Drives a rubber track through openings along the track's middle.

Track:
- Openings 20 x 20 mm, one every 60 mm, edged by steel cores. Pitch is measured along cords 1.5 mm inside the belt's inner face.
- Belt 9 mm thick; teeth may not come out through it.
- Two rows of guide horns leave 24 mm between them.

Drive:
- One turn must move the track 600 mm.
- Hub: spigot 45 mm, flange 90 mm across with five M8 threads on a 68 mm circle. The sprocket must turn freely on the spigot when unscrewed.
- 280 N·m peak, both ways.

It works in mud and grit against steel. 600 a year.

600 mm a turn at 60 mm pitch means ten teeth. The pitch radius is 600 / 2π = 95.5 mm. Less the 1.5 mm to the cords, the belt lies at 94.0, and I cut the root circle at 93.9.

The teeth rise 9 mm and so end just inside the belt's outer face. They taper from about 14.5 mm at the root circle to 8 mm at the rounded tip, which lets them enter and leave a 20 mm opening. The 15 mm thickness leaves 2.5 mm each side in the opening and clears the horns.

Strength isn't the limit: 2.9 kN on one tooth shears it at about 13 MPa. Wear is, so the laser-cut plate is C45, whose teeth can be induction hardened.

The 45.3 mm bore runs loose on the spigot for towing. Five 32 mm windows between the screws, outside the flange, take out almost half a kilogram.

The model, in build123d:

```python
"""Sprocket."""

import math
from build123d import *

CLEAR = {3: 3.4, 4: 4.5, 5: 5.5, 6: 6.6, 8: 9, 10: 11, 16: 17}
TRACK_PITCH = 60
BELT_T = 9
LUG_H = 15
CORD_DEPTH = 1.5  # the pitch line lies this far inside the belt
BOW, BOW_R = 7, 250  # of the two slanted runs
FIRST_CORE = 33  # along the track from the top of the sprocket
WHEEL_D = 110
ROLLER_D = 80
WHEEL_STEP = 164
ROAD_Z, END_LIFT = LUG_H + BELT_T + WHEEL_D / 2, 6
REAR_WHEEL = (-478, ROAD_Z + END_LIFT)
ROAD_WHEELS = [(REAR_WHEEL[0] + WHEEL_STEP * k, ROAD_Z) for k in range(1, 5)]
FRONT_WHEEL = (REAR_WHEEL[0] + 5 * WHEEL_STEP, ROAD_Z + END_LIFT)
IDLER, ROLLER, DRIVE = (-388, 261), (4, 280), (403, 225)
PILOT_PLAY = 0.3  # of a spigot in a laser-cut hole
SPROCKET_TEETH, SPROCKET_T, TOOTH_H, TOOTH_ROOT, TOOTH_TIP = 10, 15, 9, 16, 8
SPROCKET_R = TRACK_PITCH * SPROCKET_TEETH / (2 * math.pi) - CORD_DEPTH
SPROCKET_PCD, SPROCKET_SCREWS = 68, 5
HUB_D = 45


def plate(blank, t):
    with BuildPart() as sheet:
        extrude(blank, amount=t, dir=(0, 0, 1))
    return sheet.part


def polar(r, degrees, about=(0, 0)):
    return about[0] + r * math.cos(math.radians(degrees)), about[1] + r * math.sin(math.radians(degrees))


def run_normal(a, ra, b, rb):
    """Of the straight run from one wheel to the next, clockwise."""
    return math.degrees(math.atan2(b[1] - a[1], b[0] - a[0]) + math.acos((ra - rb) / math.dist(a, b)))


def bowed(first, second):
    """Two wheels, between which the stiff belt bows out as if it lay on a large third one."""
    normal = run_normal(*first, *second)
    start, end = [polar(r, normal, centre) for centre, r in (first, second)]
    return first, (polar(BOW - BOW_R, normal, [(a + b) / 2 for a, b in zip(start, end)]), BOW_R), second


def track_runs():
    """Clockwise from the sprocket: each wheel's middle and radius, the normal where the track meets it, its wrap, and where the next run ends."""
    r = WHEEL_D / 2
    wheels = [*bowed((DRIVE, SPROCKET_R), (FRONT_WHEEL, r)), (ROAD_WHEELS[-1], r), (ROAD_WHEELS[0], r), *bowed((REAR_WHEEL, r), (IDLER, r)), (ROLLER, ROLLER_D / 2)]
    pairs = list(zip(wheels, wheels[1:] + wheels[:1]))
    normals = [run_normal(*here, *after) for here, after in pairs]
    return [(*here, normals[k - 1], (normals[k - 1] - normals[k]) % 360, *after) for k, (here, after) in enumerate(pairs)]


FIRST_GAP = track_runs()[0][2] - 360 / SPROCKET_TEETH * FIRST_CORE / TRACK_PITCH  # the angle at which a core lies in the sprocket
SPROCKET_HOLES = [polar(SPROCKET_PCD / 2, 360 * k / SPROCKET_SCREWS) for k in range(SPROCKET_SCREWS)]
SPROCKET_WINDOWS = [polar(64, 360 * (k + 0.5) / SPROCKET_SCREWS) for k in range(SPROCKET_SCREWS)]


def sprocket_blank():
    root = SPROCKET_R - 0.1
    with BuildSketch() as blank:
        Circle(root)
        with PolarLocations(0, SPROCKET_TEETH, start_angle=FIRST_GAP + 180 / SPROCKET_TEETH):
            Polygon((root - 2, -TOOTH_ROOT / 2), (root + TOOTH_H, -TOOTH_TIP / 2), (root + TOOTH_H, TOOTH_TIP / 2), (root - 2, TOOTH_ROOT / 2), align=None)
        fillet(blank.edges().filter_by(GeomType.LINE).vertices(), 3)
        Circle((HUB_D + PILOT_PLAY) / 2, mode=Mode.SUBTRACT)
        with Locations(*SPROCKET_WINDOWS):
            Circle(16, mode=Mode.SUBTRACT)
    return blank.sketch


with BuildPart() as sprocket:
    add(plate(sprocket_blank(), SPROCKET_T))
    with Locations(*SPROCKET_HOLES):
        Hole(CLEAR[8] / 2)

result = sprocket.part
```
